This block carries the fixed lower pivot of a scissor lift's arm. Take the pivot axis as datum. The base rail's flat top, 6 mm steel, lies 30 mm below it. Toward the table's middle the rail ends 10 mm from the block's middle; a separate 6 mm flat, welded in later, carries on level from there.

The arm ends in a fork that straddles the block. Its cheeks are 33 mm apart, and inside them nothing comes within 35 mm of the axis. The arm swings from 5.9 to 50.6 degrees above horizontal. A dry bush, 20 x 23 x 20 mm, is pressed into the block and turns on a 20 mm sleeve that the arm's bolt clamps between the cheeks.

The load is up to 3.5 kN, downward. The two blocks of a table must share one axis, or the arms bind. Indoors, no lubrication. Quantity: 1000 a year.

3.5 kN on a 20 x 20 mm bush is only 9 N/mm², so the fork and the rail set the shape. I make the block 30 mm wide, which leaves 1.5 mm to each cheek and 5 mm of steel beyond each end of the bush. It is 45 mm long and reaches 23 mm above the axis, so 11.5 mm stands over the 23 mm bore. The upper corners then lie 32.2 mm from the axis, inside the 35 mm that is free as the arm swings.

The form is a plain rectangle, so it is sawn from S355 flat bar and welded to the rail by its lower face, 30 mm below the axis. 5 mm of its width stands out past the rail's edge, so the weld runs along the outer side and both ends, and leaves that edge clear for the flat. The bore is reamed to H7 only after that weld. This way the weld's pull can't close the bush's seat or shift it against the rail. It doesn't yet line up the two blocks: a bar through both bores must hold them on one axis while the rails are welded into the base. The bar must come apart between the blocks, as the rails' upturned outer edges leave no way out at its ends.

The model, in CadQuery:

```python
"""Base hinge block."""

import cadquery as cq

PIVOT_Z = 36
BASE_T = 6
HINGE_L, HINGE_W, HINGE_NOSE = 45, 30, 23
END_BUSH_D = 23
stand = PIVOT_Z - BASE_T

block = (
    cq.Workplane("XZ")
    .moveTo(0, (HINGE_NOSE - stand) / 2)
    .rect(HINGE_L, stand + HINGE_NOSE)
    .moveTo(0, 0)
    .circle(END_BUSH_D / 2)
    .extrude(HINGE_W / 2, both=True)
)

result = block
```
